- Needed: 20,000 a year, one on each 27 kV pole-mounted fuse cutout. It is the weatherproof insulating skin over a rod and three metal fittings.
- Datum: the middle of the rod, which is 20 mm in diameter and 329 mm long.
- Live sockets, 27 mm in diameter, lie from 137.5 to 168.5 mm each way. From each an 18 x 8 mm tongue leaves forward, centred 164.5 mm from the middle. It must be bare from 31 mm off the axis.
- An earthed sleeve, 27 mm in diameter and 40 mm long, sits at the middle. Its 17 mm arm leaves backward and ends in a mounting pad that stays bare, from about 60 mm off the axis.
- Creepage from either live end to earth: at least 540 mm.
- Insulation over live metal: at least 6.5 mm.
- The fuse tube's surface is 149 mm in front of the axis.
- Sun, rain, ice and medium pollution, -40 to +40 °C.

A plain sleeve between live end and earth would give less than 200 mm of surface, and 540 mm is needed, so the path has to fold. Each half carries seven sheds, 100 mm across at 20 mm pitch, on a 30 mm trunk. One pitch gives 35.6 + 2.5 + 35.8 + 16.5 = 90 mm, and a half about 620 mm after rounding. Sheds of 80 mm would lose about 7 x 20 = 140 mm and fail.

The undersides are hollowed by 6.5 mm, which adds about 7 mm of path a shed.

I inject silicone round the assembled rod and fittings. It sheds water in pollution and stays elastic at -40 °C. The mould opens across the rod, so the hollow undersides are undercut, but the thin sheds flex free.

Over the sockets the trunk grows to 40 mm, and boots of 31 x 21 mm cover the tongue roots. Both leave 6.5 mm of rubber.

The model, in build123d:

```python
"""Housing."""

from functools import cache
from build123d import *

HALF_LENGTH = 169.5
CORE_D, SOCKET_D, SOCKET_L, SOCKET_DEPTH = 20, 27, 32, 27
SOCKET_BORE = CORE_D + 0.3  # before the crimp
CORE_L = 2 * (HALF_LENGTH - SOCKET_L + SOCKET_DEPTH)
TONGUE_T = 9
TONGUE_L = 85
TONGUE_W = 31.5
ROOT_W, ROOT_T, RUBBER = 18, 8, 6.5  # a tongue's root in its boot, and the rubber that 27 kV asks over it
ROOT_Z, ROOT_L, SHOULDER_X = TONGUE_T - ROOT_T, 31, 44
SLEEVE_D, SLEEVE_L = SOCKET_D, 40
ARM_D, ARM_L, PAD_L, PAD_W, PAD_T, LEAN = 17, 68, 42, 40, 8, 22
TRUNK_D, COLLAR_D, BRANCH_D, BRANCH_L, BOOT_L, BOOT_R = 30, SOCKET_D + 2 * RUBBER, 24, 39, ROOT_L - 1, 5
BOOT_W, BOOT_T, COVER = ROOT_W + 2 * RUBBER, ROOT_T + 2 * RUBBER, 6
SHED_D, SHED_PITCH, SHEDS, SHED_RIM, SHED_RISE, FIRST_SHEDS = 100, 20, 7, 2.5, 10, (-152, 26)
SHED_DISH = 6.5  # hollow undersides lengthen the creepage path
DOWN = (Align.CENTER, Align.CENTER, Align.MAX)
CUT = Mode.SUBTRACT
PAD_PLACE = Pos(-ARM_L, 0, 0) * Rot(0, -LEAN, 0)


def rounded_line(corners, close=False):
    radii = [c[2] if len(c) > 2 else 0 for c in map(tuple, corners)]
    with BuildLine(mode=Mode.PRIVATE) as line:
        FilletPolyline([tuple(c)[:2] for c in corners], radius=radii if close else radii[1:-1], close=close)
    return line.wire()


def outline(corners):
    face = Face(rounded_line(corners, close=True))
    return face if face.normal_at().Z > 0 else -face


def prism(corners, width):
    """An outline in XZ, drawn out evenly to both sides."""
    return Solid.extrude(Plane.XZ.offset(width / 2) * outline(corners), (0, width, 0))


def turned(corners):
    return Solid.revolve(Plane.XZ * outline(corners), 360, Axis.Z)


@cache
def end_casting():
    half = [(0, ROOT_W / 2), (ROOT_L, ROOT_W / 2, 3), (SHOULDER_X, TONGUE_W / 2, 10), (TONGUE_L, TONGUE_W / 2, 2)]
    with BuildPart() as casting:
        with BuildSketch():
            add(outline(half + [(x, -y, *r) for x, y, *r in half[::-1]]))
        extrude(amount=SOCKET_L)
        add(prism([(0, ROOT_Z), (ROOT_L, ROOT_Z, 4), (ROOT_L + 2.5, 0), (TONGUE_L, 0), (TONGUE_L, TONGUE_T), (SOCKET_D / 2 + 1, TONGUE_T, 5), (0, 2 * TONGUE_T)], TONGUE_W), mode=Mode.INTERSECT)
        add(Rot(0, 0, 180) * turned([(0, ROOT_Z), (SOCKET_D / 2, ROOT_Z), (SOCKET_D / 2, SOCKET_L, 2), (0, SOCKET_L)]))
        with Locations((0, 0, SOCKET_L)):
            Hole(SOCKET_BORE / 2, SOCKET_DEPTH)
    return casting.part


@cache
def centre_casting():
    with BuildPart() as casting:
        Cylinder(SLEEVE_D / 2, SLEEVE_L)
        add(Rot(0, -90, 0) * turned([(0, 0), (ARM_D / 2, 0), (ARM_D / 2, ARM_L - 1, 6), (2, ARM_L + 6), (0, ARM_L + 6)]))
        with BuildSketch(Plane(PAD_PLACE)):
            add(outline([(5, -4), (5, 4), (-3, PAD_W / 2, 6), (-PAD_L, PAD_W / 2, 8), (-PAD_L, -PAD_W / 2, 8), (-3, -PAD_W / 2, 6)]))
        extrude(amount=PAD_T / 2, both=True)
        Hole(SOCKET_BORE / 2)
    return casting.part


END_PLACES = [Pos(0, 0, -HALF_LENGTH), Pos(0, 0, HALF_LENGTH) * Rot(180, 0, 0)]

end, collar, trunk = HALF_LENGTH + COVER, COLLAR_D / 2, TRUNK_D / 2
levels = [z + SHED_PITCH * i for z in FIRST_SHEDS for i in range(SHEDS)]
half = [collar, collar] + [trunk] * (SHEDS - 2)  # the trunk is thicker over the fittings
radii = half + [collar] + half[::-1]
profile = [(0, -end), (collar, -end, 2)]
for z, below, above in zip(levels, radii, radii[1:]):
    profile += [(below, z + SHED_DISH, 1.5), (SHED_D / 2, z, 1), (SHED_D / 2, z + SHED_RIM, 1.2), (above, z + SHED_RISE, 4)]
with BuildPart() as boot:
    with Locations((BOOT_L / 2, 0, ROOT_Z + ROOT_T / 2)):
        Box(BOOT_L, BOOT_W, BOOT_T)
    fillet(boot.edges().filter_by(Axis.X), BOOT_R)
    fillet(boot.edges().group_by(Axis.X)[-1], 1)
with BuildPart() as housing:
    add(turned(profile + [(collar, end, 2), (0, end)]))
    add(Rot(0, -90, 0) * turned([(0, 0), (BRANCH_D / 2, 0), (BRANCH_D / 2, BRANCH_L, 2), (0, BRANCH_L)]))
    with Locations(END_PLACES):
        add(boot.part)
        add(end_casting(), mode=CUT)
        with Locations((0, 0, SOCKET_L)):
            Cylinder(SOCKET_BORE / 2, SOCKET_DEPTH, align=DOWN, mode=CUT)
    add(centre_casting(), mode=CUT)
    Cylinder(SOCKET_BORE / 2, SLEEVE_L, mode=CUT)
    Cylinder(CORE_D / 2, CORE_L, mode=CUT)

result = housing.part
```
